A stirrer's magnet rotor needs a hub between the motor's 5 mm shaft, which has a flat 0.5 mm deep, and a 1.5 mm steel channel with its flanges down. From the underside of the channel's web, the flanges reach 10 mm down, the flat between the bends is 16 mm wide, and there is 25 mm of room below; the web has an 8 mm reamed hole on the axis. The rotor turns at up to 1,650 rpm against about 11 mN m, must run true, and has its height set at assembly. The plate above is at 350 C, and 4,000 hubs are needed a year.

The hub must centre the channel, stay joined to it when hot, and still be adjustable on the shaft. It is turned from S235 steel, which welds well to the channel. Hub and channel are coated with zinc flake only after welding, because zinc would make the weld porous and give off fumes, and the coat would take up most of the spigot's play.

A spigot 7.98 mm across fits the 8 mm hole with 0.02 mm of play. It is 2.5 mm long, so 1 mm stands above the web for the weld. Spigot and shoulder are cut in one chucking, to run true with each other. The 5 mm bore is reamed after welding and coating, because the heat would draw it and the coat would narrow it.

The body is 15 mm across, to seat on the 16 mm flat. It is 20 mm long, so that an M3 set screw can sit 14 mm down, clear of the flange ends. The screw bears on the shaft's flat, so the drive doesn't rely on friction alone.

CAD program (FreeCAD, mm):

```python
"""Hub."""

import FreeCAD as App
import Part
from FreeCAD import Vector

HUB_D = 15
HUB_H = 20
HUB_CHAMFER = 0.4
SET_SCREW_DROP = 14
SPIGOT_D, SPIGOT_H, SPIGOT_PLAY = 8, 2.5, 0.02  # the spigot centres the channel by its reamed hole
MOTOR_SHAFT_D = 5
SET_SCREW = Vector(0, 0, -SET_SCREW_DROP)

body = Part.makeCylinder(HUB_D / 2, HUB_H, Vector(0, 0, -HUB_H))

spigot = Part.makeCylinder((SPIGOT_D - SPIGOT_PLAY) / 2, SPIGOT_H)
top_edges = [e for e in spigot.Edges if e.BoundBox.ZMin > SPIGOT_H / 2]
spigot = spigot.makeChamfer(HUB_CHAMFER, top_edges)

shaft_hole = Part.makeCylinder(MOTOR_SHAFT_D / 2, HUB_H + SPIGOT_H + 2, Vector(0, 0, -HUB_H - 1))
hub = body.fuse(spigot).cut(shaft_hole)

# from the shaft axis out through one side
set_screw_hole = Part.makeCylinder(3 / 2, HUB_D, SET_SCREW, Vector(1, 0, 0))

result = hub.cut(set_screw_hole).removeSplitter()
Part.show(result)
```
